The carriage of a seam welder touches sheet at weld voltage, just under 6 V, and this bush keeps the screws that hold the carriage to its rail blocks from leading current into the guide's balls. It sits in a 5 mm hole, 6 mm long, at the bottom of an 8 mm counterbore that is 5 mm deep, and takes the clamping force of an M3 x 12 screw with a 5.5 mm head; past the hole come a 1 mm insulating shim and the block, whose thread is only 4 mm deep. Each machine has eight, so 480 are needed a year.

The bush has to insulate and also stand under a tightened screw. G10 does both, as its glass cloth keeps it from creeping away like a soft plastic. It is turned from blanks cut out of plate, with the cloth square to the bush's axis. In rod the cloth runs lengthways, and the flange could shear off between its layers.

The sleeve is 4.9 mm outside and 3.2 mm inside, which leaves a 0.85 mm wall between screw and hole. It is 5.5 mm long in a 6 mm hole, so the flange seats before the sleeve can touch the shim.

The flange is 7.5 mm across and 1.5 mm thick. The screw's head is only 0.5 mm wider than the hole, so the clamping force shears the flange at the hole's edge, over 3.14 x 5 x 1.5 = 24 mm². A screw tightened to 1.2 N·m clamps with about 1.2 / (0.2 x 0.003) = 2000 N, which makes 83 N/mm². G10 bears some 130 across its cloth, but less than half of that between the layers, so the screw shouldn't be tightened further. The thickness also sets the screw's grip: 12 - 1.5 - 6 - 1 = 3.5 mm of the block's 4 mm thread. With a flange under 1 mm, the screw would bottom before it clamped.

CAD program (OpenSCAD, mm):

```openscad
// Block bush.

$fn = 96;

BLOCK_BUSH = [5, 8, 1.5];

hole = BLOCK_BUSH[0];
counterbore = BLOCK_BUSH[1];
flange = BLOCK_BUSH[2];

start = -5.5;
bore = 3.2;
edge = 0.2;

// A profile of (radius, z) revolved about z.
module turned(profile) {
    rotate_extrude() polygon(profile);
}

// A flanged bush along z from start, with the standing edges chamfered; d and flange_d are diameters.
module stepped(d, flange_d) {
    turned([
        // outside
        [d / 2 - edge, start],
        [d / 2, start + edge],
        [d / 2, 0],
        [flange_d / 2 - edge, 0],
        [flange_d / 2, edge],
        [flange_d / 2, flange - edge],
        [flange_d / 2 - edge, flange],
        // bore
        [bore / 2 + edge, flange],
        [bore / 2, flange - edge],
        [bore / 2, start + edge],
        [bore / 2 + edge, start]
    ]);
}

stepped(hole - 0.1, counterbore - 0.5);
```
